The last piece of a robot arm joins a reducer's output to whatever tool the user fits. Behind it, the output is 46 mm across with a 26 mm recess 3 mm deep, eight M3 threads on a 38 mm circle (first at 22.5°) and, 17 mm from the axis at 180°, a 3 mm hole 8 mm deep for a pin that is pressed into this piece. In front, 10 mm from that output, it offers the face ISO 9409-1-31.5-4-M5: 40 mm boss, 20 mm recess, four M5 threads and a 5 mm pin on 31.5 mm. The recess also holds a slip ring's collar, 20 × 6 mm, which must not turn; behind it a 10 × 6 mm bush guides a still tube. Loads are 7 kg, 23 N m about the axis and 43 N m across it. 100 a year, indoors.

Two bolt circles have to share a disc only 46 mm wide, so the material left between holes decides. I use C45 steel: users may change tools, and steel threads outlast aluminium ones. It is turned in two chuckings, drilled on the mill and blackened.

A 26 mm spigot centres it on the reducer. Eight M3 screws clamp it; at roughly 4 kN each, friction holds 8 × 4,000 × 0.15 × 0.019 = 91 N m against the 23 needed.

Their heads sink 6.5 mm and so lie below the tool's face, on 3.5 mm of steel. The sinkings cut into the edge of the 40 mm boss, but the lands between them still centre a tool. Between an M3 sinking and an M5 thread 1.7 mm of steel remains, which is the thinnest wall between holes.

The 20 mm recess is 6 mm deep for the collar, and a radial M3 set screw keeps it from turning. A 10 mm bore behind it holds the bush.

The model, in CadQuery:

```python
"""Tool flange."""

import cadquery as cq

CLEAR = {2.5: 2.9, 3: 3.4, 4: 4.5, 5: 5.5, 6: 6.6, 8: 9, 10: 11, 12: 13.5}
HEAD = {2.5: 4.5, 3: 5.5, 4: 7, 5: 8.5, 6: 10, 8: 13, 10: 16}  # ISO 4762
SLIP = 0.04
LEAD_IN = 0.5
TWIST_OUT_D = 46
TWIST_OUT_PCD = 38
TWIST_SCREWS = 8
TOOL_T, TOOL_BOSS, TOOL_RECESS, TOOL_PCD, TOOL_PIN = 10, 40, 20, 31.5, 5  # ISO 9409-1-31.5-4-M5
LINER_BUSH = (10, 6)
SET_SCREW_L = 6
TOOL_SET_Z = 7


def profile(*points):
    """Half the section of a round piece, from (diameter, z) points."""
    return cq.Workplane("XZ").polyline([(d / 2, z) for d, z in points]).close()


TWIST_PIN = [(-17, 0)]
TOOL_SET = (0, (TOOL_RECESS - SLIP) / 2 + SET_SCREW_L, TOOL_SET_Z)


def tool_flange_profile():
    return ((LINER_BUSH[0], -2.5), (25, -2.5), (26 - SLIP, -2), (26 - SLIP, 0), (TWIST_OUT_D, 0), (TWIST_OUT_D, 4), (TOOL_BOSS - SLIP, 4), (TOOL_BOSS - SLIP, TOOL_T - LEAD_IN), (TOOL_BOSS - 1, TOOL_T),
            (TOOL_RECESS + 1, TOOL_T), (TOOL_RECESS, TOOL_T - LEAD_IN), (TOOL_RECESS, TOOL_T - 6), (LINER_BUSH[0], TOOL_T - 6))


flange = (
    profile(*tool_flange_profile())
    .revolve(360, (0, 0, 0), (0, 1, 0))
    .copyWorkplane(cq.Workplane("XY", origin=(0, 0, TOOL_T)))
    .polarArray(TWIST_OUT_PCD / 2, 22.5, 360, TWIST_SCREWS)
    .cboreHole(CLEAR[3], HEAD[3] + 1, 6.5)
    .polarArray(TOOL_PCD / 2, 45, 360, 4)
    .hole(5)
    .pushPoints([(TOOL_PCD / 2, 0)])
    .hole(TOOL_PIN)
    .pushPoints(TWIST_PIN)
    .hole(3)
)

set_screw = cq.Workplane("XZ", origin=TOOL_SET).workplane(offset=-5).circle(3 / 2).extrude(5 + SET_SCREW_L + 1)

result = flange.cut(set_screw)
```
